A flat ABS duct leads air from the dust bin of a robot vacuum cleaner to its blower. It is open on top; design what closes it. Sizes in mm from the blower's inlet axis and the duct's upper rim.

- The duct's outside is a radius of 25 round the axis, joined by straight sides to its mouth, 83.5 behind. There it runs from 15.3 left to 88.6 right, with a corner of radius 4.6 about a point 84 right and 79.5 behind.
- Its walls are 1.6 thick at the floor and 1.45 at the rim, as both faces have 0.6° of draft.
- The mouth's opening reaches up to the rim. A foam gasket round it needs a backing 3 wide above the rim, from 16 left to 90 right.
- Two ribs of the robot's top, which run across 4 ahead of the axis and 56 behind it, come down to 2.2 above the rim, the top itself to 3.6.
- Suction 1,200 Pa; no leaks.
- 100,000 a year.

Only 2.2 mm is free under the ribs, so the lid is a plain plate of 1.6 mm that follows the duct's outline and leaves 0.6 mm. Suction pulls it down with about 0.0012 N/mm² × 7,400 mm² = 9 N, spread along the whole rim.

It is injection moulded in ABS like the duct, so the two can be welded into one airtight piece; screws would need bosses in the air's way or outside the walls.

A tongue 1 mm deep and 1.25 mm wide runs just inside the duct's walls, with about 0.11 mm of play: 0.05 mm in the outline and 0.06 mm from the draft of the walls. It places the lid for welding and laps the joint. It stops 3 mm short of the mouth.

At the mouth the plate turns up into a wall 3 mm high and 1.6 mm thick. This backs the upper limb of the gasket.

The model, in FreeCAD:

```python
"""Duct lid. x is the robot's right, y ahead, z up; the blower's inlet axis is at x = -42, y = 16, and the duct's upper rim at z = 63."""

import math
import FreeCAD as App
import Part
from FreeCAD import Vector

THIN = 1.6
BULKHEAD_Y = -67.5
BLOWER_AT = (-42, 16)
DUCT_X, DUCT_R, DUCT_Z = (-55, 45), 25, (56.6, 63)
GASKET_W = 3


def polar(r, angle, x=0, y=0):
    return Vector(x + r * math.cos(math.radians(angle)), y + r * math.sin(math.radians(angle)), 0)


def wrap(*circles):
    """The outline round circles (x, y, r), given anticlockwise."""
    ways = [math.degrees(math.atan2(b[1] - a[1], b[0] - a[0]) - math.acos((a[2] - b[2]) / math.dist(a[:2], b[:2]))) for a, b in zip(circles, circles[1:] + circles[:1])]
    edges = []
    for k, (x, y, r) in enumerate(circles):
        before, after, (u, v, s) = ways[k - 1], ways[k], circles[(k + 1) % len(circles)]
        edges.append(Part.Arc(polar(r, before, x, y), polar(r, before + (after - before) % 360 / 2, x, y), polar(r, after, x, y)).toShape())
        edges.append(Part.LineSegment(polar(r, after, x, y), polar(s, after, u, v)).toShape())
    return Part.Face(Part.Wire(edges))


def duct_outline(less=0):
    (x0, x1), y = DUCT_X, BULKHEAD_Y
    return wrap((x0 + 3, y - 6, 3 - less + THIN), (x1 - 3, y - 6, 3 - less + THIN), (x1 - 3, y + 4, 3 - less + THIN), (*BLOWER_AT, DUCT_R - less))


def rise(face, z0, z1, y0):
    """Extrudes from z0 to z1 and keeps what is ahead of y0."""
    solid = face.translated(Vector(0, 0, z0)).extrude(Vector(0, 0, z1 - z0))
    return solid.common(Part.makeBox(200, 200, 200, Vector(-100, y0, -100)))


z, y = DUCT_Z[1], BULKHEAD_Y
lid = rise(duct_outline(), z, z + THIN, y)
lip = rise(duct_outline(THIN + 0.05), z - 1, z, y + 3).cut(rise(duct_outline(THIN + 1.3), z - 1, z, y))
flange = Part.makeBox(DUCT_X[1] - DUCT_X[0] + 2 * (GASKET_W + 0.5), THIN, GASKET_W, Vector(DUCT_X[0] - GASKET_W - 0.5, y, z))
lid = lid.multiFuse([lip, flange]).removeSplitter()

result = lid
Part.show(result)
```
